- The vertical pivot on which a subsea lifting arm swings by 60 degrees either way.
- Depths are measured down from the top of the arm's base. Two fixed aluminium plates are bored 40 mm, from 0 to 29 and from 163 to 192 mm deep; nothing may stand out below.
- Between them turns a yoke with two PTFE-lined bushes, 40 mm in bore and 30 mm long, centred 51 and 141 mm deep.
- The arm with its rated load overturns with 4.7 kNm, so each bush presses sideways with 52 kN, in opposite directions. A swing cylinder midway between them presses both the same way, with up to 20 kN each. Washers take the weight.
- A keeper plate 4.76 mm thick lies on the top plate. Its straight edge stands 14.6 mm from the axis and has to stop the pin turning and lifting.
- It goes in from above, through all four bores. Seawater; 60 a year.

The plates hold the pin at centres about 161 mm apart, so the harder-pressed one takes up to 4.7 kNm / 161 mm + 20 kN = 49 kN. At the bush next to it, 35.5 mm further in, that bends the pin with 1.74 kNm, or 277 MPa at 40 mm diameter. That bush sees 72 kN / (40 x 30) = 60 MPa.

I turn it from 420 stainless bar, then harden, grind and nickel-plate it, for a hard, smooth face in the PTFE. The shank is drawn 0.08 mm under size, and the nickel takes up part of that.

It is 190 mm long, so it ends 2 mm inside the lower plate. A tapered tip finds the four bores. The 45 mm head is 8 mm high, with a slot milled at its root, 5.06 mm high and 14.5 mm from the axis. The keeper slides into that slot and holds the pin both ways. A short relief under the head lets it seat flat.

The part in CadQuery (millimetres):

```python
"""Azimuth pin."""

import cadquery as cq

PIN_PLAY = 0.08
AZIMUTH_PIN = 40
PIN_HEAD = 30
AZIMUTH_HEAD = 45
PIN_HEAD_HEIGHT = 8
PIN_FLAT = 7
KEEPER = 4.76
BASE_HEIGHT = 192


def keeper_slot(start, play, head=PIN_HEAD):
    flat = PIN_FLAT + (head - PIN_HEAD) / 2
    return cq.Workplane("XY").box(head - flat, 2 * head, KEEPER + play, centered=(False, True, False)).translate((flat, 0, start))


def pin_shank(length, d):
    """From its lead-in to the relief under the head, at z = 0."""
    return [(0, -length), (d - 2, -length), (d - PIN_PLAY, 1.5 - length), (d - PIN_PLAY, -2), (d - 1, -2), (d - 1, 0)]


length = BASE_HEIGHT - 2
d = AZIMUTH_PIN
head = AZIMUTH_HEAD

profile = [*pin_shank(length, d), (head, 0), (head, PIN_HEAD_HEIGHT - 0.6), (head - 1.2, PIN_HEAD_HEIGHT), (0, PIN_HEAD_HEIGHT)]

pin = (
    cq.Workplane("XZ")
    .polyline([(diameter / 2, z) for diameter, z in profile])
    .close()
    .revolve(360, (0, 0), (0, 1))
    .cut(keeper_slot(0, 0.3, head))
    .cut(cq.Workplane("XY", origin=(0, 0, PIN_HEAD_HEIGHT)).circle(5 / 2).extrude(-2))
)

result = pin
```
